Six heavy battery leads pass from a drone's circuit board through a window in the cast frame behind it. Spray and wash water must not follow them to the board.

- The frame has a flat land, 130 x 34 mm outside with 8 mm corners, round a window of about 118 x 22 mm.
- The board lies parallel to the land, 7 mm away, on its own screws. It must not be bowed.
- The leads end in round sleeved barrels on the window's long centreline: 14 mm across at 32 mm either side of the middle, 11 mm across at 14 and 50 mm either side.
- The barrels are pushed through from the board's side after the board is fitted, and stay still afterwards.
- Up to 40 °C outside, with warm copper in the barrels.
- 40,000 a year.

Six grommets would seal the leads but not the gap between board and frame. One pad of closed-cell foam does both.

It is 10 mm thick and is squeezed to the 7 mm gap. That 30% takes up unevenness in the casting, while foam stays soft enough not to bow the board. The outline follows the land, 130 x 34 mm, so the foam bears on the full rim round the window.

The holes are 12 and 9 mm, 2 mm under their barrels, which squeezes the foam by 1 mm a side. Holes only 0.5 mm under would squeeze it by 0.25 mm a side, while a die-cut hole in foam this thick can vary by some 0.5 mm across and the foam takes a set, so water could creep along a sleeve to the board. At 2 mm the soft foam still stretches enough for the barrels to be pushed through. The thinnest web between two holes is 7.5 mm.

Every edge is a straight cut through the sheet, so a steel-rule die makes outline and holes in one stroke.

CAD program (build123d, mm):

```python
"""Lead seal. Closed-cell foam between frame and board, tight round the lugs' sleeved barrels"""

from build123d import *

ADD = Mode.ADD
CUT = Mode.SUBTRACT
HERE = Location()
BOTH = (1, -1)
BAR_X = 32
BAR_STUDS = (-18, 0, 18)
LUG_BARRELS = [(side * BAR_X + x, 11 if x else 14) for side in BOTH for x in BAR_STUDS]
LEAD_SEAL = (130, 34, 10)
SEAL_GRIP = 2  # holes under their barrels: a die-cut hole varies by some 0.5, and the foam takes a set


def outline(*corners):
    """A sketch through corners (x, y) or (x, y, radius)."""
    with BuildSketch() as sketch:
        area = sum(a[0] * b[1] - a[1] * b[0] for a, b in zip(corners, corners[1:] + corners[:1]))
        Polygon(*[c[:2] for c in corners[::1 if area > 0 else -1]], align=None)
        for x, y, radius in (c for c in corners if len(c) > 2 and c[2]):
            fillet(sketch.vertices().sort_by_distance((x, y, 0))[0], radius)
    return sketch.face()


def oblong(x0, x1, y0, y1, radius=0):
    return outline((x0, y0, radius), (x1, y0, radius), (x1, y1, radius), (x0, y1, radius))


def disc(d, x=0, y=0):
    with BuildSketch() as sketch, Locations((x, y)):
        Circle(d / 2)
    return sketch.face()


def lift(point, axis, level):
    """A sketch point at a level along an axis. Sketches read (y, z) along x, (x, z) along y and (x, y) along z."""
    a, b = point
    return Vector({"x": (level, a, b), "y": (a, level, b), "z": (a, b, level)}[axis])


def prism(sketch, start, stop, taper=0, axis="z"):
    """A sketch extruded from start to stop, narrowing by its draft as it goes."""
    plane = {"x": Plane.YZ.offset(start), "y": Plane.XZ.offset(-start), "z": Plane.XY.offset(start)}[axis]
    way = lift((0, 0), axis, stop - start)
    solid = Solid.extrude(plane.location * sketch, way)
    if taper:
        sides = [f for f in solid.faces() if abs(f.normal_at().dot(way.normalized())) < 0.01]
        solid = solid.draft(sides, Plane(plane.origin, z_dir=way), taper)
    return solid


def pad(sketch, start, stop, taper=0, axis="z", mode=ADD, at=(HERE,)):
    solid = prism(sketch, start, stop, taper, axis)
    add([place * solid for place in at], mode=mode)


def pegs(d, start, stop, spots=((0, 0),), taper=0, axis="z", mode=ADD):
    """Round bosses, or cored holes, of diameter d at their start."""
    pad(disc(d), start, stop, taper, axis, mode, [Pos(lift(s, axis, 0)) for s in spots])


length, width, thick = LEAD_SEAL
with BuildPart() as seal:
    pad(oblong(-length / 2, length / 2, -width / 2, width / 2, 8), 0, thick)
    for x, d in LUG_BARRELS:
        pegs(d - SEAL_GRIP, 0, thick, [(x, 0)], mode=CUT)

result = seal.part
```
